This is the front half of the hip cover of an indoor humanoid robot, 100 a year; it carries only its own weight, two light trims and knocks. From the waist's turning axis, 900 mm above the floor (x left, y back, z up), it meets the back half at y −9, continues that half's outer surface (290 mm wide at z −10), and is held by two 2.9 mm tapping screws driven from the front at x ±124, z 12. It must clear a 93 mm round drive that rises on the axis to a turntable at z 47, a frame plate reaching x ±78 and y −54 at z 3 to 13, a steel tongue 48 mm wide reaching y −19 at z −91 to −85 with 5 mm screw heads below, and two 116 mm hip drums, whose axes run from (±98, −9, −72) outward and down at 38° to the vertical; outside x ±27, trim takes over from a plane square to each drum's axis, 26 mm up it.

The shape is a bowl with slanting openings and long inside pillars. Powder printing in PA12 makes it in one piece without supports, and the nylon takes knocks. The wall is 3 mm.

The top has a 104 mm hole, 5.5 mm clear of the drive all round. At each hip the shell stops at the trim's plane except in the crotch, and its edge stays about 17 mm clear of the drum at the nearest point, in the flank; the program's 118 mm bore round the drum's axis runs in the open room inside the bowl and cuts nothing. The steel tongue comes in through the open back, and its screw heads end about 12 mm above the crotch's floor; the program's slot for it, 52 mm wide and 20 mm high, lies in open room too and cuts nothing.

Two screws hold it. Each runs in an 11 mm pillar with a 7 mm counterbore, so the head clamps only 3 mm of nylon at the seam and a short screw will do. A pocket in each flank brings the mouth of that bore back to y −44, which shortens the way for the screwdriver. A groove about 10 mm deep runs round the hole in the top.

The part in CadQuery (millimetres):

```python
"""Pelvis front."""

import math
import cadquery as cq

HIP_SLANT = 38
PELVIS_Z = 900
WALL = 3
FAR = 400


def slab(x0, x1, y0, y1, z0, z1):
    return cq.Workplane("XY").box(x1 - x0, y1 - y0, z1 - z0, centered=False).translate((x0, y0, z0))


def section(s, u0, u1, v0, v1, n, spots=20):
    """The closed outline at height s, u0 to u1 wide and v0 to v1 deep. n: 2 an ellipse, 3 full, 6 nearly square."""
    points = []
    for k in range(spots):
        turn = 2 * math.pi * (k + 3.5) / spots
        c, d = math.cos(turn), math.sin(turn)
        reach = (abs(c) ** n + abs(d) ** n) ** (-1 / n)
        points.append(cq.Vector((u0 + u1 + (u1 - u0) * c * reach) / 2, (v0 + v1 + (v1 - v0) * d * reach) / 2, s))
    return cq.Wire.assembleEdges([cq.Edge.makeSpline(points, periodic=True, parameters=list(range(spots + 1)))])


def rounded(row, inner, depth, how):
    """Rows that close an end over depth, toward the row inner: a "dome", or "flat" with an edge of that radius."""
    out = []
    for f in (0.2, 0.35, 0.5, 0.65, 0.8, 0.9, 0.97, 1):
        share = depth * (1 - math.sqrt(1 - f * f)) / (inner[0] - row[0])
        s, u0, u1, v0, v1, n = (a + (b - a) * share for a, b in zip(row, inner))
        u, v, edge = (u0 + u1) / 2, (v0 + v1) / 2, abs(depth) * (1 - f) * (how == "flat")
        scale = f if how == "dome" else 1
        out.append((s, u + (u0 - u) * scale + edge, u + (u1 - u) * scale - edge, v + (v0 - v) * scale + edge, v + (v1 - v) * scale - edge, n))
    return out


def even(rows, count):
    """Rows at even steps, on curves that pass through the given ones and never overshoot them."""
    steps = [math.hypot(b[0] - a[0], max(abs(q - p) for p, q in zip(a[1:5], b[1:5]))) for a, b in zip(rows, rows[1:])]
    rates = [[(q - p) / h for p, q in zip(a, b)] for a, b, h in zip(rows, rows[1:], steps)]
    slopes = [rates[0], *([2 * p * q / (p + q) if p * q > 0 else 0 for p, q in zip(a, b)] for a, b in zip(rates, rates[1:])), rates[-1]]
    out = []
    for i in range(count):
        s, k = i * sum(steps) / (count - 1), 0
        while k < len(steps) - 1 and s > steps[k]:
            s, k = s - steps[k], k + 1
        t, h = s / steps[k], steps[k]
        out.append([(1 + 2 * t) * (1 - t) ** 2 * a + t * (1 - t) ** 2 * h * p + t * t * (3 - 2 * t) * b + t * t * (t - 1) * h * q for a, b, p, q in zip(rows[k], rows[k + 1], slopes[k], slopes[k + 1])])
    return out


def sculpt(rows, wall, start, end):
    """A smooth solid through rows. start, end: (depth, how) rounds that end.
    With wall: the room inside."""
    rows = list(rows)
    if wall:
        near = [(rows[max(k - 1, 0)], rows[min(k + 1, len(rows) - 1)]) for k in range(len(rows))]
        rows = [(r[0], *(r[i] + wall * math.hypot(1, (b[i] - a[i]) / (b[0] - a[0])) * (1 if i % 2 else -1) for i in range(1, 5)), r[5]) for r, (a, b) in zip(rows, near)]
    for way, (depth, how) in ((1, start), (-1, end)):
        first, rest = (rows[0], rows[1:]) if way > 0 else (rows[-1], rows[-2::-1])
        first = (first[0] + way * wall, *first[1:])
        rows = (rounded(first, rest[0], way * max(depth - wall, 1), how) + rest)[::way]
    return cq.Workplane(obj=cq.Solid.makeLoft([section(*r) for r in even(rows, 24)]))


def centred(*rows):
    """Rows of a body that is the same to left and right: (s, half width, v0, v1, n)."""
    return tuple((s, -half, half, v0, v1, n) for s, half, v0, v1, n in rows)


POST = 50
POST_Y = 22
POST_FRONT = POST_Y - POST / 2
ARCH_T = 12
ARCH_Y = POST_FRONT - ARCH_T / 2
DRUM_SPOT = cq.Plane(
    origin=(98, ARCH_Y, 828 - PELVIS_Z),
    xDir=(0, 1, 0),
    normal=(math.sin(math.radians(HIP_SLANT)), 0, -math.cos(math.radians(HIP_SLANT))),
)  # in the pelvis; z runs out and down

PELVIS = centred((-113, 48, -76, 62, 2.4), (-76, 90, -106, 88, 2.4), (-50, 120, -118, 98, 2.5), (-10, 145, -125, 106, 2.6), (16, 138, -118, 102, 2.6), (45, 118, -102, 92, 2.6))
PELVIS_TIE = [(x, 12) for x in (-124, 124)]  # screws from the front, (x, z)
TIE_CLEARANCE = 3.4
TIE_HEAD = 7
TIE_BOSS = 11
PELVIS_ENDS = ((18, "dome"), (12, "flat"))
HIP_EDGE = -26


def tie_rods(d, z0, z1):
    """Rods on the axes of the ties, from z0 to z1 in front of the seam."""
    return (
        cq.Workplane("XZ", origin=(0, ARCH_Y, 0))
        .workplane(offset=z0)
        .pushPoints(PELVIS_TIE)
        .circle(d / 2)
        .extrude(z1 - z0)
    )


def pelvis_body(wall):
    dish = (
        cq.Workplane("XZ")
        .polyline([(72 - wall, 46), (78 - wall / 2, 35 - wall), (88 + wall / 2, 35 - wall), (102 + wall, 46)])
        .close()
        .revolve(360, (0, 0, 0), (0, 1, 0))
        .translate((0, -2, 0))
    )
    # round the two screws of its front
    pockets = (
        cq.Workplane("XZ")
        .workplane(offset=44 - wall)
        .pushPoints([(-139, 12), (139, 12)])
        .rect(44 + 2 * wall, 26 + 2 * wall)
        .extrude(130 - 44 + wall)
        .edges("|Y")
        .fillet(4 + wall)
    )
    return sculpt(PELVIS, wall, *PELVIS_ENDS).cut(dish, clean=False).cut(pockets, clean=False)


def pelvis_shell():
    room = pelvis_body(WALL).cut(tie_rods(TIE_BOSS, -100, 100), clean=False)
    shell = pelvis_body(0).cut(room, clean=False)

    # all that lies beyond that slanting plane, outside the crotch
    hip_opening = (
        cq.Workplane(DRUM_SPOT)
        .workplane(offset=HIP_EDGE)
        .circle(FAR / 2)
        .extrude(200 - HIP_EDGE)
        .cut(slab(-FAR, 27, -FAR, FAR, -FAR, FAR))
    )
    drum_opening = cq.Workplane(DRUM_SPOT).workplane(offset=-36).circle(118 / 2).extrude(136)
    for opening in (hip_opening, drum_opening):
        shell = shell.cut(opening, clean=False).cut(opening.mirror("YZ"), clean=False)

    waist = cq.Workplane("XY").circle(104 / 2).extrude(100)
    return (
        shell.cut(waist, clean=False)
        .cut(tie_rods(TIE_CLEARANCE, -0.1, WALL), clean=False)
        .cut(tie_rods(TIE_HEAD, WALL, WALL + 100), clean=False)
    )


def make_pelvis_front():
    return (
        pelvis_shell()
        .intersect(slab(-FAR, FAR, -FAR, ARCH_Y, -FAR, 3 * FAR), clean=False)
        .cut(slab(-26, 26, ARCH_Y - 12, 0, -100, -80), clean=False)
    )


result = make_pelvis_front()
```
